- Caps one end of a sliding handle and holds the bush that guides it on an 11 mm tube. Two in each product, 600 a year.
- Datum: the handle body's end face, 24 mm across; distances run outward.
- Both ends: plastic bush, 14.66 outside, from 0.1 to 4.5. Two countersunk M2 x 10 screws, 9 either side of the axis.
- Front end only: a brass lock shoe beside the tube, from 0.1 to 4.5. It is 10 wide at 8 from the axis and narrows inward by 15° a side. An M3 thumbscrew, 2.5 from the datum and at right angles to the M2 screws, presses on it with 300 N. The underside of its knob stays 14.5 from the axis.
- The outer face meets a stop: 13.1 across at the rear, 22 at the front, both round the tube.
- Handled in air; 200 °C bake.

One ring serves both ends: at the rear, the shoe's pocket and the M3 thread simply stay empty. That saves a second set-up and a second stock item.

It is turned from 6061-T6, 26 mm across and 6 mm thick, and anodised. Recess and bush seat are cut in one chucking. The recess, 24.04 mm across and 0.5 mm deep, centres the ring on the body. The 14.6 mm seat grips the bush by 0.06 mm.

A 1 mm lip with an 11.6 mm bore shuts the bush in and clears the tube by 0.3 mm. It also overlaps the 13.1 mm rear stop by 0.75 mm. The outer edge is rounded by 2 mm, which leaves a flat face 22 mm across for the front stop.

The pocket follows the shoe with 0.1 mm of play. The M3 thread runs for 4.9 mm, so 300 N shears it with 300/(π x 3 x 4.9) = 6.5 MPa.

CAD program (build123d, mm):

```python
"""End ring.

Z runs inward from the outer face at z = 0; the brief's datum, the handle body's end face, lies at z = 5.5.
"""

from build123d import *

M2, M3 = 2, 3
CLEAR = {M2: 2.2, M3: 3.4}
EDGE = 0.3
BODY_D = 24
RING_D, RING_T, RING_ROUND, RING_BORE = 26, 6, 2, 11.6
RING_RECESS, RING_LIP, RECESS_PLAY = 0.5, 1, 0.04
BUSH_D = 14.6
SCREW_SPAN = 18
SINK_D = 4.4
LOCK_AT = 3
SHOE_W, SHOE_TOP, SHOE_TAPER, SHOE_ROUND, SHOE_PLAY = 10, 8, 15, 1.5, 0.1
BASE = (Align.CENTER, Align.CENTER, Align.MIN)
SCREW_PLACES = PolarLocations(SCREW_SPAN / 2, 2, 90).locations


def rims(part, d):
    """The circular edges of one diameter, from front to back."""
    return part.edges().filter_by(GeomType.CIRCLE).filter_by(lambda e: abs(2 * e.radius - d) < 0.001).sort_by(Axis.Z)


def shoe_outline(play=0):
    """A keystone: the shoe can't drop through its gap in the front bush when the handle is off the tube."""
    with BuildSketch() as outline:
        with Locations((SHOE_TOP / 2, 0)):
            Trapezoid(SHOE_W, SHOE_TOP, 90 - SHOE_TAPER, rotation=90)
        fillet(outline.vertices().group_by(Axis.X)[-1], SHOE_ROUND)
        if play:
            offset(amount=play)
    return outline.sketch


with BuildPart() as ring:
    Cylinder(RING_D / 2, RING_T, align=BASE)
    fillet(rims(ring, RING_D)[0], RING_ROUND)
    chamfer(rims(ring, RING_D)[-1], EDGE)
    with Locations((0, 0, RING_T)):
        CounterBoreHole(RING_BORE / 2, BUSH_D / 2, RING_T - RING_LIP)
        Hole((BODY_D + RECESS_PLAY) / 2, RING_RECESS)
    with BuildSketch(Plane.XY.offset(RING_LIP)):
        add(shoe_outline(SHOE_PLAY))
    extrude(amount=RING_T, mode=Mode.SUBTRACT)
    with Locations(Rot(180, 0, 0)), Locations(SCREW_PLACES):
        CounterSinkHole(CLEAR[M2] / 2, SINK_D / 2, counter_sink_angle=90)
    with Locations(Plane.YZ * Pos(0, LOCK_AT, RING_D / 2)):
        Hole(M3 / 2, RING_D / 2)

result = ring.part
```
